Water supply for a robot that hangs upright on a facade, but is filled lying flat. The tank must hold 8 litres with some air above.

Datum: the robot's middle; X across, Y up the facade, Z out from the glass.

- Padded straps press it at Z 29, at Y ±100, against two rails at Z 96, X ±156.
- The rails' hooks face it at Y −136 and Y 140.5. The lower ones carry it when the robot hangs.
- Round posts of 12 mm stand at X ±212, Y ±100. Beyond the hooks, the room is X ±81, Y ±311.
- A 14 mm tube for the safety line crosses the Z 96 side on a slant, from X −79, Y 295 to X 79, Y −295. Its axis sinks evenly from Z 112 at Y 295 to Z 87 at Y −12, stays there to Y −131, and is back at Z 112 at Y −215.
- The battery's tray lies over the same side at Z 97, across X ±145, Y −123.5 to −19.5. Two nuts under it, 8 mm wide, reach down to Z 95 at X ±120, Y −71.5.
- Connections on the Z 96 side: outlet seal for a 32 mm hole at X 0, Y −272; 12 mm holes for returned water at X −30, Y −245 and for air at X ±56, Y 280.
- 200 a year, and little money for tools.

The free room is a flat cross, and the tank fills it: 406 × 272 mm in the middle, with tails 152 mm wide that reach Y ±300, and 67 mm deep. That holds about 9 litres.

Rotomoulding in HDPE makes this closed hollow shape without a core or a seam to weld, in a cheap two-part mould. The wall is 3 mm and the corners are generously rounded, so that the powder covers them.

The tails put the outlet at the lowest end and the vent holes at the highest when the robot hangs. The step between middle and tail rests on the rails' lower hooks. Opposite, 4.5 mm of play remains for the moulding's scatter and for growth in the sun.

A rounded furrow follows the crossing tube with 3.5 mm of air under it. The wide faces would bulge under the standing water, so shallow beads, 3 mm deep, stiffen them: five on one side and four on the other, where the furrow takes one's place. The outer two of these four must stay at X ±120: they also make room for the nuts under the battery's tray, which would otherwise press 1 mm into the tank, and clear them by nearly 2 mm. The four holes are drilled afterwards.

CAD program (CadQuery, mm):

```python
"""Tank."""

import cadquery as cq

DECK_LOW = 126
ROPE_Z = 112
RAIL_HIGH = 30
TANK_X = 203
TANK_Y = 136
TANK_TAIL = (76, 300)
TANK_WALL = 3
STRAP_TOP = 27
PAD_T = 2
TANK_THROAT, TANK_INLET, TANK_VENT, TANK_EXHAUST = (0, -272), (-30, -245), (-56, 280), (56, 280)  # the throat lies lowest and the vent highest when the robot hangs
THROAT_HOLE = 32
LINE_X = -79
LINE_TUBE_D = 14
LINE_TUBE_RADIUS = 56
LINE_BEND_Y, LINE_DIP_Y, LINE_RISE_Y, LINE_DIP_Z = 295, (-12, -131), -215, 87  # where the tube turns across, lies under the battery's tray, and is up again
FURROW_D, FURROW_GAP = 44, 3.5  # the tank's furrow under the tube
TANK_Z0, TANK_Z1 = STRAP_TOP + PAD_T, DECK_LOW - RAIL_HIGH


def furrow(d):
    """The furrow for the safety line's tube."""
    lift = (FURROW_D - LINE_TUBE_D) / 2 - FURROW_GAP
    heights = [(LINE_BEND_Y, ROPE_Z), *[(y, LINE_DIP_Z) for y in LINE_DIP_Y], (LINE_RISE_Y, ROPE_Z)]
    spots = [cq.Vector(LINE_X * y / LINE_BEND_Y, y, z + lift) for y, z in heights]
    dip = cq.Wire.makePolygon(spots).fillet(LINE_TUBE_RADIUS)
    start = cq.Plane(origin=spots[0], xDir=(LINE_BEND_Y, -LINE_X, 0), normal=spots[1] - spots[0])
    return cq.Workplane(start).circle(d / 2).sweep(cq.Workplane(obj=dip))


def tank_form(wall=0):
    x, y, (tail, end) = TANK_X - wall, TANK_Y - wall, TANK_TAIL
    low, high = TANK_Z0 + wall, TANK_Z1 - wall
    base = cq.Workplane("XY", origin=(0, 0, low))
    form = (
        base.rect(2 * x, 2 * y).extrude(high - low)
        .union(base.rect(2 * (tail - wall), 2 * (end - wall)).extrude(high - low))
        .edges("|Z").edges("not(<X or >X or <Y or >Y)").fillet(20 + wall)
        .edges("|Z").edges("<Y or >Y").fillet(24 - wall)
        .edges("|Z").edges("<X or >X").fillet(20 - wall)
        .cut(furrow(FURROW_D + 2 * wall))
        .faces("<Z or >Z").edges().fillet(8 - wall)
    )
    radius, half = 40 + wall, TANK_Y + wall - 6
    rounding = radius - 0.5
    bead = (
        cq.Workplane("XY")
        .moveTo(0, -half)
        .lineTo(0.5, -half)
        .tangentArcPoint((rounding, rounding))
        .lineTo(radius, half - rounding)
        .tangentArcPoint((-rounding, rounding))
        .lineTo(0, half)
        .close()
        .revolve(360, (0, 0, 0), (0, 1, 0))
    )
    for at in (-120, -60, 0, 60, 120):  # beads that stiffen the wide faces
        for z in (TANK_Z0 - 37, TANK_Z1 + 37):
            if at or z < TANK_Z0:  # the furrow takes the place of one
                form = form.cut(bead.translate((at, 0, z)))
    return form


above = cq.Workplane("XY", origin=(0, 0, TANK_Z1 + 1))
tank = (
    tank_form()
    .cut(tank_form(TANK_WALL))
    .cut(above.pushPoints([TANK_THROAT]).circle(THROAT_HOLE / 2).extrude(-8))
    .cut(above.pushPoints([TANK_INLET, TANK_VENT, TANK_EXHAUST]).circle(12 / 2).extrude(-8))
)

result = tank
```
